Shaft for a drone motor at 14,500 rpm. Heights are from the motor's mounting face:

- 0.5 to 5.5 and 18.5 to 23.5 mm: two bearings, bore 5 mm. Inner rings are 6.9 mm outside, outer rings 7.2 mm inside. The shaft must slide in by hand for service.
- 26 to 30.5 mm: the bell's aluminium cap, bore 6.00 mm, which must never come loose. It drives the propeller itself, so no torque passes through the shaft.
- 30.5 to 39 mm: propeller hub, bore 5.02 mm.
- 39 to 46.3 mm: M5 lock nut.
- Below: an M3 x 6 screw with a washer 0.5 thick and 7 across keeps the shaft in.

The propeller pulls up with 45 N; crashes bend the shaft. The bearings must not be squeezed between washer and shaft. Outdoor use, 12,000 a year.

Bearing journals need a hard, true surface, and outdoor use asks for one that doesn't rust. Stainless 420 gives both: it is turned, hardened, then ground.

The journal is 4.993 mm, so the bell slides into the bearings by hand. It ends 0.15 mm below the lower bearing. The washer therefore tightens against the shaft's end and leaves that much end play, and the bearings aren't squeezed.

Above the upper bearing stands a step of 6.8 mm, small enough to touch only the inner ring. It lifts the 8.5 mm collar 0.5 mm clear of the fixed outer ring. The cap is pressed down to that collar on a 6.03 mm seat, 0.03 mm tight.

The stud above is 5 mm and ends at 47.5 mm, so the M5 thread passes right through the nut's locking insert and shows 1.2 mm. The lower end is tapped M3, 7 mm deep, for the 5.5 mm of screw that enters, with 1 mm of wall round it. The top has a 2 mm hole, 8 mm deep.

Hardened steel cracks from sharp inner corners, and a grinding wheel can't leave them sharp anyway, so all four on the outside are rounded. The one between journal and step, where a crash bends the shaft most, has a radius of 0.1 mm, which a grinding wheel can leave and which stays clear of the bearing's own corner of at least 0.15 mm. Those below and above the collar and the one at the foot of the stud have 0.2 mm, which also clears the 0.3 mm chamfer under the cap's bore.

CAD program (OpenSCAD, mm):

```openscad
// Motor shaft. Bearing journal, stepped collar, seat for the cap, and the M5 propeller stud.

$fn = 96;

M3 = 3;
M3_TAP_DRILL = 2.5;
SHAFT_D = 5;
JOURNAL_PLAY = 0.007;  // tolerance g5: the bell slides into the inner rings by hand
TUBE_H = 23.5;
LOWER_BEARING_Z = 0.5;
SEAT_Z = 30.5;
CAP_UNDER_Z = 26;
CAP_BORE = 6;
CAP_PRESS = 0.03;
SHAFT_TOP = 47.5;
// the step stands on the inner ring, the collar carries the cap
STEP_D = 6.8;
STEP_H = 0.5;
COLLAR_D = 8.5;
END_PLAY = 0.15;
SHAFT_HOLLOW_D = 2;
// depths
SHAFT_HOLLOW = 8;
RETAINER_THREAD = 7;
RETAINER_DRILL = 9.5;
LEAD_IN = 0.3;
// inner corners: the first clears the bearing's corner of 0.15, the others the cap's chamfer
JOURNAL_FILLET = 0.1;
FILLET = 0.2;

SHAFT_Z0 = LOWER_BEARING_Z - END_PLAY;
JOURNAL_R = (SHAFT_D - JOURNAL_PLAY) / 2;
CAP_SEAT_R = (CAP_BORE + CAP_PRESS) / 2;
CAP_SEAT_Z = SEAT_Z - 0.5;

tapped = SHAFT_Z0 + RETAINER_THREAD;
drilled = SHAFT_Z0 + RETAINER_DRILL;
hollow = SHAFT_TOP - SHAFT_HOLLOW;

// A clockwise quarter arc around (x, z), from the angle start.
function quarter(x, z, r, start, steps = 12) =
    [for (i = [0:steps]) let (a = start - 90 * i / steps) [x + r * cos(a), z + r * sin(a)]];

// Inner corners at (x, z), below a shoulder and above one.
function fillet_below(x, z, r) = quarter(x + r, z - r, r, 180);
function fillet_above(x, z, r) = quarter(x + r, z + r, r, 270);

SHAFT_LOWER = concat(
    [[JOURNAL_R - LEAD_IN, SHAFT_Z0], [JOURNAL_R, SHAFT_Z0 + LEAD_IN]],
    fillet_below(JOURNAL_R, TUBE_H, JOURNAL_FILLET),
    [[STEP_D / 2, TUBE_H]],
    fillet_below(STEP_D / 2, TUBE_H + STEP_H, FILLET),
    [[COLLAR_D / 2, TUBE_H + STEP_H]]
);
SHAFT_UPPER = concat(
    [[COLLAR_D / 2, CAP_UNDER_Z]],
    fillet_above(CAP_SEAT_R, CAP_UNDER_Z, FILLET),
    [[CAP_SEAT_R, CAP_SEAT_Z - LEAD_IN], [CAP_SEAT_R - LEAD_IN, CAP_SEAT_Z]],
    fillet_above(SHAFT_D / 2, CAP_SEAT_Z, FILLET),
    [[SHAFT_D / 2, SHAFT_TOP - 0.5], [SHAFT_D / 2 - 0.5, SHAFT_TOP]]
);

rotate_extrude()
    polygon(concat(
        [[M3 / 2, SHAFT_Z0]],
        SHAFT_LOWER,
        SHAFT_UPPER,
        [
            [SHAFT_HOLLOW_D / 2, SHAFT_TOP],
            [SHAFT_HOLLOW_D / 2, hollow],
            [0, hollow - 0.3 * SHAFT_HOLLOW_D],
            [0, drilled + 0.3 * M3_TAP_DRILL],
            [M3_TAP_DRILL / 2, drilled],
            [M3_TAP_DRILL / 2, tapped],
            [M3 / 2, tapped]
        ]
    ));
```
